This is the first length of a survey drone's tail boom, just behind the wing. Positions are x forward along the boom's axis.

- Front joint at x -290: the fuselage is 52 mm outside, with a 48.8 mm bore free for 16.5 mm.
- Four 3 mm rods run in that bore at radius 22.7 and end at x -290. Seen in y (left) and z (up), they lie at 15°, 165°, -42° and -138° from left.
- Rear joint at x -596: the next length is 34.4 mm outside. Its spigot is 32.3 mm across and 10 long, with a keyway 3.2 mm wide and 1.7 deep in its top.
- A 20 mm carbon tube, 1 mm thick, runs through on the axis.
- When the parachute opens, the tail weighs on the boom with 42 N, 635 mm behind the front joint.
- The tail must not turn against the wing.
- 60 a year.

The load bends the boom with 42 x 0.635 = 27 N m. The carbon tube takes that alone at about 100 MPa, so my shell only has to keep its shape and hold the joints. I sinter it upright in PA12, which keeps it round, with a tapered skin of 0.9 mm.

Two 2 mm rings, one at the front joint and one at x -413, are bonded to the tube; their bore is 20.3 mm to leave room for glue. In front, a 48.5 mm spigot, 16 long, enters the fuselage, and a short sleeve inside it lengthens the bond on the tube.

Twist is settled by shape rather than by eye at gluing. Four 3.3 mm slots through the spigot fit over the rods, and a 3 mm key inside the rear end enters the next length's keyway. Two raised bands, 22 wide and 0.5 high, run round the outside, one of them at the rear joint.

The model, in FreeCAD:

```python
"""Front boom."""

import FreeCAD as App
import Part
from FreeCAD import Vector

GLUE = 0.3  # on the diameter of a bonded seat that is left as printed
TUBE_D, TUBE_WALL, BOOM_WALL = 52, 1.6, 0.9
BORE_D = TUBE_D - 2 * TUBE_WALL
SPIGOT_D, SPIGOT_L = BORE_D - GLUE, 16
BOOM_X = -290
BOOM_JOINT_X, FIN_JOINT_X = -596, -800
BOOM_ROWS = [(BOOM_X, 26), (-310, 24.8), (-335, 23.6), (-365, 22.5), (-400, 21.5), (BOOM_JOINT_X, 17.2), (-700, 14.9), (FIN_JOINT_X, 13.6)]  # x, radius
BANDS_X, BAND_W = (-448, BOOM_JOINT_X + 11, -725), 22
BACKBONE_D = 20
LONGERON_D = 3
LONGERON_R = 22.7
LONGERON_ANGLES = (15, 165, -42, -138)
TAIL_SPIGOT_L, BOOM_KEY_W, BOOM_KEY_H = 10, 3, 1.2  # a key in each joint behind clocks the tail


def block(x, y, z):
    """A box between two values along each axis."""
    return Part.makeBox(x[1] - x[0], y[1] - y[0], z[1] - z[0], Vector(x[0], y[0], z[0]))


def around(centre, size):
    return centre - size / 2, centre + size / 2


def longeron_slots(x):
    """Through a spigot, which the longerons key"""
    slot = block((x, x + SPIGOT_L), around(LONGERON_R, 2 * LONGERON_D), around(0, LONGERON_D + GLUE))
    return [slot.rotated(Vector(0, 0, 0), Vector(1, 0, 0), angle) for angle in LONGERON_ANGLES]


def boom_radius(x):
    return next(r0 + (r1 - r0) * (x - x0) / (x1 - x0) for (x0, r0), (x1, r1) in zip(BOOM_ROWS, BOOM_ROWS[1:]) if x >= x1)


def boom_length(front, rear, spigot_d, spigot_l):
    """A length of the boom: tapered skin, bands, a spigot in front, a key behind, and rings that are bonded to the backbone."""
    rows = [row for row in BOOM_ROWS if rear <= row[0] <= front]
    seat = (BACKBONE_D + GLUE) / 2
    inside = boom_radius(rear) - BOOM_WALL

    # inner side, from the rear to the front ring
    a, b = around((front + rear) / 2 + 30, 2)
    points = [(rear, inside)]
    points += [(a, boom_radius(a) - BOOM_WALL), (a, seat), (b, seat), (b, boom_radius(b) - BOOM_WALL)]
    points += [(x, r - BOOM_WALL) for x, r in rows[::-1] if b < x < front]
    points += [(front - 2, boom_radius(front - 2) - BOOM_WALL), (front - 2, seat)]

    # backbone seat and spigot
    points += [(front + spigot_l, seat), (front + spigot_l, seat + 1.2), (front, seat + 1.2)]
    points += [(front, spigot_d / 2 - 1.4), (front + spigot_l, spigot_d / 2 - 1.4), (front + spigot_l, spigot_d / 2 - 0.4), (front + spigot_l - 0.4, spigot_d / 2), (front, spigot_d / 2)]

    # outer side, back to the rear, where the last band ends
    points += rows[:-1]
    for x in (x for x in BANDS_X if rear < x < front):
        a, b = around(x, BAND_W)
        points += [(b, boom_radius(b)), (b, boom_radius(b) + 0.5), (a, boom_radius(a) + 0.5)]
        if a > rear:
            points.append((a, boom_radius(a)))

    profile = Part.Face(Part.makePolygon([Vector(x, r, 0) for x, r in points + points[:1]]))
    skin = profile.revolve(Vector(0, 0, 0), Vector(1, 0, 0), 360)
    key = block((rear, rear + TAIL_SPIGOT_L - 0.5), around(0, BOOM_KEY_W), (inside - BOOM_KEY_H, inside + BOOM_WALL / 2))
    return skin.fuse(key).removeSplitter()


boom = boom_length(BOOM_X, BOOM_JOINT_X, SPIGOT_D, SPIGOT_L)
boom = boom.cut(longeron_slots(BOOM_X)).removeSplitter()

result = boom
Part.show(result)
```
